Each of a gripper's four suction modules lifts one 15 kg carton, 240 mm wide and up to 200 high, at up to 2 m/s², and this plate closes the module's vacuum box from below and carries eight cups. From the centre of the box's underside, the chamber opening is 202 by 100 mm, the rim round it can be tapped, and the plate's space is 221.6 mm long between the box's end walls, 120 mm wide and 11.8 mm deep with a gasket that closes to 0.8 mm. The cups are 42 mm across, hold 47 N each and have G1/4 stems with 9 mm of thread; modules stand at 242 mm pitch when closed and 272 when spread, the chamber runs at 0.8 bar below the open air, and 160 plates a year are needed.

The plate is a lid and a cup carrier. I mill it from 6061-T6, 221 by 120 by 11 mm, so it drops between the end walls and lies flush below. The thickness takes the stems' full 9 mm of thread. Vacuum bends it little: 0.08 × 100² / 8 over 11² / 6 gives 5 MPa.

Four cups a row stand at 60.5 mm, a quarter of the module pitch, so the spacing runs on evenly from one module to the next while they are closed. The two rows are 66 mm apart, with the lips 6 mm inside the edge. At 2 m/s² fore and aft, one row carries 74 + 15 × 2 × 0.1/0.066 = 119 N and holds 188 N. Wider rows would resist peeling better, but the plate's width stops them at 78 mm.

Six sunk M4 screws sit at ±55 mm, in the middle of the long rims, and press the gasket evenly.

The part in FreeCAD (millimetres):

```python
"""Cup plate."""

import FreeCAD as App
import Part
from FreeCAD import Vector

CLEAR = {4: 4.5, 5: 5.5, 6: 6.6, 8: 9, 10: 11, 12: 13.5}
SINK = {4: 7.5, 5: 9.5, 6: 11, 8: 14, 10: 17.5, 12: 20}
G14 = (13.16, 1.337)
MODULE_PITCH = 242
BOX_L = 241
BOX_W = 120
SEAM_W, SEAM_DEPTH, SEAM_H = 0.8, 0.5, 2  # a fine line along each long side: width, depth, height above the underside
CUP_PLATE_L = 221
CUP_PLATE_T = 11
CUP_PLATE_SCREWS = [(x, y) for x in (-90, 0, 90) for y in (-55, 55)]
CUP_ROWS = 66
CUP_PITCH = MODULE_PITCH / 4


def hole(shape, places, *steps):
    """A stepped hole at each place, up from the underside: (diameter, depth) for each step, widest first."""
    for d, depth in steps:
        shape = shape.cut([Part.makeCylinder(d / 2, depth, Vector(x, y, 0)) for x, y in places])
    return shape


def sunk(shape, places, size, through, depth=None):
    """Clearance and counterbore for a socket cap screw."""
    return hole(shape, places, (SINK[size], depth or size + 0.5), (CLEAR[size], through))


def foot_seam(shape, z):
    return shape.cut([
        Part.makeBox(BOX_L, SEAM_DEPTH, SEAM_W, Vector(-BOX_L / 2, y, z + SEAM_H))
        for y in (-BOX_W / 2, BOX_W / 2 - SEAM_DEPTH)
    ])


CUPS = [((k - 1.5) * CUP_PITCH, hand * CUP_ROWS / 2) for k in range(4) for hand in (-1, 1)]

plate = Part.makeBox(CUP_PLATE_L, BOX_W, CUP_PLATE_T, Vector(-CUP_PLATE_L / 2, -BOX_W / 2, 0))
plate = hole(plate, CUPS, (G14[0], CUP_PLATE_T))
plate = sunk(plate, CUP_PLATE_SCREWS, 4, CUP_PLATE_T, 4)
plate = foot_seam(plate, 0)

result = plate.removeSplitter()
Part.show(result)
```
